Strong tension springs close a circuit breaker. Each hooks onto a pin that stands out of a crank on the cam shaft. Distances run along the pin from the crank's inner face.

- Crank: 10 mm thick, with a 12 mm hole for the pin.
- Spring: 5 mm wire, an open eye of 10.5 mm inside, its pull centred at 27 mm. It must not wander along the pin.
- Pull: 570 to 1,000 N. Its direction turns once round the pin in every cycle, for 10,000 cycles.
- On one of the two cranks, a Ø4 x 14 spring pin must stand on the pin's axis with its tip at 43 mm, to push an indicator lever.
- A clip on a neighbouring stud starts at 37.7 mm, so the body must end before that.
- Both cranks should take the same part; 1,200 a year.

The pull acts 17 mm beyond the crank's outer face, so the root sees 17 N m. In a 12 mm seat that is 99 MPa, reversing once per cycle. Hardened 42CrMo4 takes this for 10,000 cycles.

The seat is ground to 12.06 mm for a press fit. Outside the crank the pin grows to 16 mm, and that shoulder sets its depth. The corner between seat and shoulder has a 0.4 mm radius: no grinding wheel leaves it sharp, and the metal left there would hold the shoulder off a sharp-edged hole. The cranks' designer is therefore asked for a 0.5 mm chamfer on the outer edge of each pin hole, to clear the radius. The shoulder still bears on a ring 1 mm wide, from 13 to 15 mm in diameter.

A groove 6 mm wide, centred at 27 mm and with rounded corners, keeps the spring's 5 mm wire in place. Its floor is 10 mm, to suit the 10.5 mm eye, and the bending there is small: 1,000 N × 3 mm gives 31 MPa at its edge.

The body ends at 35 mm, clear of the clip. A Ø4 socket, 6 mm deep, takes the spring pin, which then stands out 8 mm and reaches 43 mm. The second crank's pin has the same socket and leaves it empty. All of it is turned in two set-ups.

The part in build123d (millimetres):

```python
"""Crank pin."""

from math import dist, radians, tan
from build123d import *

PRESS = 0.03  # goes on a shaft that is pressed in; this pin's seat takes it twice
POST_D = 4
SPRING_CRANK_T = 10
CRANK_PIN_D = 16
CRANK_SEAT_D = 12
CRANK_PIN_L = 35
SEAT_CORNER_R = 0.4  # left by the grinding wheel; a 0.5 chamfer on the crank's hole clears it
SPRING_OFFSET = 27  # from a crank's inner face to its spring
HOOK_GROOVE, HOOK_NECK_D, POINTER_SOCKET = 6, 10, (POST_D, 6)
CUT = Mode.SUBTRACT


def outline(points, plane=Plane.XY):
    """A polygon; a third number rounds that corner."""
    with BuildSketch(plane) as sketch:
        Polygon(*[p[:2] for p in points], align=None)
        for radius in sorted({p[2] for p in points if any(p[2:])}):
            corners = [p[:2] for p in points if p[2:] == (radius,)]
            fillet([v for v in sketch.vertices() if any(dist(c, (v.X, v.Y)) < 1e-5 for c in corners)], radius)
    return sketch.sketch


def turned(profile, plane=Plane.XZ, mode=Mode.ADD):
    """Revolves (radius, height) points about the plane's upright axis."""
    revolve(outline(profile, plane), Axis(plane.origin, plane.y_dir), mode=mode)


def shaft(diameter, start, end, edge=0.5):
    radius = diameter / 2
    turned([(0, start), (radius - edge, start), (radius, start + edge), (radius, end - edge), (radius - edge, end), (0, end)])


def neck(diameter, start, end, radius=0):
    """Turns a shaft down between two heights."""
    turned([(diameter / 2, start, radius), (40, start), (40, end), (diameter / 2, end, radius)], mode=CUT)


def hook_groove(middle):
    neck(HOOK_NECK_D, middle - HOOK_GROOVE / 2, middle + HOOK_GROOVE / 2, HOOK_GROOVE / 4)


socket, floor = POINTER_SOCKET[0] / 2, CRANK_PIN_L - POINTER_SOCKET[1]
with BuildPart() as piece:
    shaft(CRANK_SEAT_D + 2 * PRESS, 0, SPRING_CRANK_T + 1)
    shaft(CRANK_PIN_D, SPRING_CRANK_T, CRANK_PIN_L)
    corner = (CRANK_SEAT_D / 2 + PRESS, 0, SPRING_CRANK_T)  # between seat and shoulder
    fillet(piece.edges().filter_by(GeomType.CIRCLE).sort_by_distance(corner)[0], SEAT_CORNER_R)
    hook_groove(SPRING_OFFSET)
    turned([(0, CRANK_PIN_L), (socket, CRANK_PIN_L), (socket, floor), (0, floor - socket / tan(radians(59)))], mode=CUT)

result = piece.part
```
